- 500 a year are wanted of a cover for the small back-up battery on a robot's turret.
- It closes against an upright steel plate, 124 wide and 114 high and 2 thick. The plate is the leg of a bracket: its lower edge is a bend, 4 in outside radius, into a foot that runs back from the hood. Datum: the centre of that plate's outer face.
- The plate has two 4.5 holes for M4 screws from behind, 51 left and 51 right of the datum at mid-height.
- Inside, a circuit board 92 wide and 84 high stands off the plate. Its cells reach 28 out.
- The battery lead enters from below through an M12 gland, 36 left of the datum and 24 out from the plate. Its nut inside is 18 across flats and 6 high.
- Loads: knocks from tools and elbows; no working load.
- Workshop dust and occasional splashes.
- Cells are changed on site, so it must come off and go back easily.

This is a box open on one side, to be taken off often. It is laser-cut from 1.5 mm DC01 and folded up on four sides, which needs no special tool, then powder-coated black.

Outside it matches the plate, 124 x 114 mm. It is 40 mm deep, so 38.5 mm is free inside and the lead has about 10 mm over the cells.

Two threaded M4 posts are clinched into 7.1 mm holes in the bottom at ±51 mm. They run the full depth and meet the plate, so the screws from behind pull on posts and not on thin walls. They pass the board's edge by 1.4 mm.

The gland hole is 12.2 mm, in the lower wall. There the nut clears the board by 7.5 mm.

The two end walls widen by 2.8 mm a side from 5 mm up, and so cover the ends of the long walls. A 1.5 mm slit remains at each corner, with a wider notch in the first 5 mm, and the plate's bend leaves a gap of at least 0.9 mm along the lower wall. The folded sheet alone would guard against knocks but let dust and splashes in to the board. So all four corners are filled with polyurethane sealant after coating, and a closed-cell foam strip, 5 mm thick and 10 mm wide, is glued inside the walls all round the rim. It stands 2 mm proud and is squeezed against the plate, still by 1.1 mm where the bend falls away at the lower wall. It clears the posts by 0.9 mm and the gland's nut by over 5 mm, and comes off with the hood.

CAD program (build123d, mm):

```python
"""Battery hood. A folded tray; its bottom lies on z = 0. The sealant in its corners and the foam strip round its rim are left out.

The brief's datum is at (0, 0, 40): z runs toward the plate. Seen from outside, x points right and y down.
"""

import math
from dataclasses import dataclass
from build123d import *

UP = (0, 0, 1)
FAR = (0, 1, 0)
REAR = (1, 0, 0)
FRONT = (-1, 0, 0)
METRIC = {3: (0.5, 3.4, 5.5, 2.5), 4: (0.7, 4.5, 7, 3), 5: (0.8, 5.5, 8.5, 4), 6: (1, 6.6, 10, 5), 8: (1.25, 9, 13, 6),
          10: (1.5, 11, 16, 8), 12: (1.75, 13.5, 18, 10), 16: (2, 17.5, 24, 14)}
TAP_DRILL = {3: 2.5, 4: 3.3, 5: 4.2, 6: 5, 8: 6.8, 10: 8.5, 12: 10.2, 16: 14}
POINT = 140


def looking(way, x=0, y=0, z=0, across=None):
    """A plane through x, y, z that looks that way."""
    return Plane((x, y, z), x_dir=across or ((0, way[0], 0) if way[0] else REAR), z_dir=way)


def flipped(plane):
    return Plane(plane.origin, x_dir=plane.x_dir, z_dir=-plane.z_dir)


def shifted(plane, x=0, y=0, z=0, turn=0):
    return Plane(plane.location * Pos(x, y, z) * Rot(0, 0, turn))


def corners(wide, high):
    return tuple((a * wide / 2, b * high / 2) for a, b in ((1, 1), (-1, 1), (-1, -1), (1, -1)))


def outline(*points):
    """A face through (u, v) corners; a third number rounds that corner."""
    shape = Face(Wire.make_polygon([p[:2] for p in points]))
    for u, v, radius in (p for p in points if len(p) == 3):
        shape = shape.fillet_2d(radius, [min(shape.vertices(), key=lambda c: math.hypot(c.X - u, c.Y - v))])
    return shape


def disc(d, u=0, v=0):
    return Face(Wire.make_circle(d / 2, Plane((u, v, 0))))


def panel(wide, high, radius=0, u=0, v=0):
    return outline(*[(u + a, v + b, radius) if radius else (u + a, v + b) for a, b in corners(wide, high)])


def pad(plane, shape, z0, z1, draft=0, mode=Mode.ADD):
    """Extrudes a sketch from z0 to z1 over a plane; with draft it narrows toward z1."""
    start = plane.offset(z0)
    if z1 < z0:
        start, shape = flipped(start), shape.mirror(Plane.XZ)
    sketch = shape if shape.normal_at().Z > 0 else -shape
    add(extrude(sketch, abs(z1 - z0), taper=draft, mode=Mode.PRIVATE).moved(start.location), mode=mode)


def bores(plane, spots, *profile):
    """A revolved profile at each spot."""
    tool = Solid.revolve(Plane.XZ * outline(*profile), 360, Axis.Z)
    return [tool.moved(plane.location * Pos(*spot)) for spot in spots]


@dataclass(frozen=True)
class Holes:
    """Drilled, tapped, reamed or flat-bottomed holes."""
    name: str
    plane: Plane
    spots: tuple
    d: float
    depth: float
    kind: str = "drill"
    through: bool = False
    fine: float = 0  # pitch of a fine thread
    above: float = 0  # metal over the plane
    passage: float = 0  # depth of the drilling, where it runs on past the thread
    angle: float = POINT

    @property
    def pitch(self):
        return self.fine or METRIC[self.d][0]

    @property
    def drill(self):
        if self.kind == "tap":
            return self.d - self.fine if self.fine else TAP_DRILL[self.d]
        return round(self.d - 0.2, 1) if self.kind == "ream" else self.d

    @property
    def drilled(self):
        """Depth of the drill's full diameter."""
        if self.through:
            return self.depth + (2 if self.kind == "ream" else 0.5)
        return self.passage or self.depth + (3 * self.pitch if self.kind == "tap" else 2 if self.kind == "ream" else 0)

    @property
    def point(self):
        return 0 if self.kind == "flat" else self.drill / 2 / math.tan(math.radians(self.angle / 2))

    def cuts(self):
        r, core = self.d / 2, self.drill / 2
        if self.through or r == core:
            wall = [(r, -self.drilled)]
        else:
            wall = [(core, -self.drilled), (core, -self.depth), (r, -self.depth)]
        return bores(self.plane, self.spots, (0, -self.drilled - self.point), *wall, (r, self.above), (0, self.above))

    def threads(self):
        ends = [[list(self.plane.from_local_coords((*s, z))) for z in (0, -self.depth)] for s in self.spots]
        return [{"male": False, "d": self.d, "pitch": self.pitch, "from": a, "to": b} for a, b in ends]


@dataclass(frozen=True)
class Screws:
    """A set of socket screws. The plane lies under their heads; grip is what they clamp."""
    name: str
    size: int
    length: int
    plane: Plane
    spots: tuple
    grip: float

    def on(self, plane):
        return Screws(self.name, self.size, self.length, plane, self.spots, self.grip)

    def clear(self, thick=None, above=0):
        return Holes(self.name, self.plane, self.spots, METRIC[self.size][1], thick or self.grip, through=True, above=above)

    def clear_from_behind(self):
        return Holes(self.name, flipped(self.plane.offset(-self.grip)), tuple((u, -v) for u, v in self.spots), METRIC[self.size][1], self.grip, through=True)

    def sunk(self, deep):
        return Holes(self.name + " counterbores", self.plane.offset(deep), self.spots, math.ceil(METRIC[self.size][2] + 1), deep, "flat")

    def tapped(self, through=0):
        deep = through or math.ceil(self.length - self.grip + 1.6 * METRIC[self.size][0])
        return Holes(self.name, self.plane.offset(-self.grip), self.spots, self.size, deep, "tap", through=bool(through))

    def places(self, link=Location()):
        return [link * self.plane.location * Pos(*spot) for spot in self.spots]


MOTOR_1_ANGLE, MOTOR_1_HIGH = -60, 352
MOTOR_1_SIDE = shifted(Plane.XY, turn=MOTOR_1_ANGLE)  # x runs out through motor 1
BATTERY_BOX = (40, 124, 114)  # out, along, high
BATTERY_WALL = Plane(MOTOR_1_SIDE.location * looking(REAR, 228, 7, MOTOR_1_HIGH + BATTERY_BOX[2] / 2).location)  # the bracket's outer face
BRACKET_SHEET, HOOD_SHEET = 2, 1.5
HOOD_SCREWS = Screws("hood screws", 4, 10, flipped(BATTERY_WALL).offset(BRACKET_SHEET), ((-51, 0), (51, 0)), BRACKET_SHEET)
HOOD_GLAND = (-36, 24, 12.2)  # along, out, hole
XY = Plane.XY


def pierced(shape, *holes):
    """A flat sketch less (diameter, spots) holes."""
    return Face(shape.outer_wire(), [disc(d, *spot).outer_wire() for d, spots in holes for spot in spots])


STANDOFF = {3: 4.2, 4: 7.1}  # self-clinching, by thread
HOOD_EAR = (2.8, 5)  # the end walls reach so far round the corners, from this height on

t, (deep, along, high) = HOOD_SHEET, BATTERY_BOX
with BuildPart() as hood:
    pad(XY, pierced(panel(along - 4 * t, high - 4 * t), (STANDOFF[4], HOOD_SCREWS.spots)), 0, t)
    for turn, out, wide in ((0, along / 2, high), (90, high / 2, along), (180, along / 2, high), (270, high / 2, along)):
        side, w = Rot(0, 0, turn) * Pos(out, 0, 0), wide / 2 - 2 * t
        ear, start = HOOD_EAR if turn % 180 == 0 else (0, 0)
        wall = [(start, -w), (start, -w - ear), (deep, -w - ear), (deep, w + ear), (start, w + ear), (start, w)] if ear else [(deep, -w), (deep, w)]
        holes = [(HOOD_GLAND[2], [(deep - HOOD_GLAND[1], -HOOD_GLAND[0])])] if turn == 90 else []
        pad(Plane(side * looking(FRONT, across=UP).location), pierced(outline((2 * t, -w), *wall, (2 * t, w)), *holes), 0, t)
        revolve(panel(t, 2 * w, 0, -t / 2).moved(side * Pos(0, 0, 2 * t)), Axis((-2 * t, 0, 2 * t), FAR).located(side), 90)

result = hood.part
```
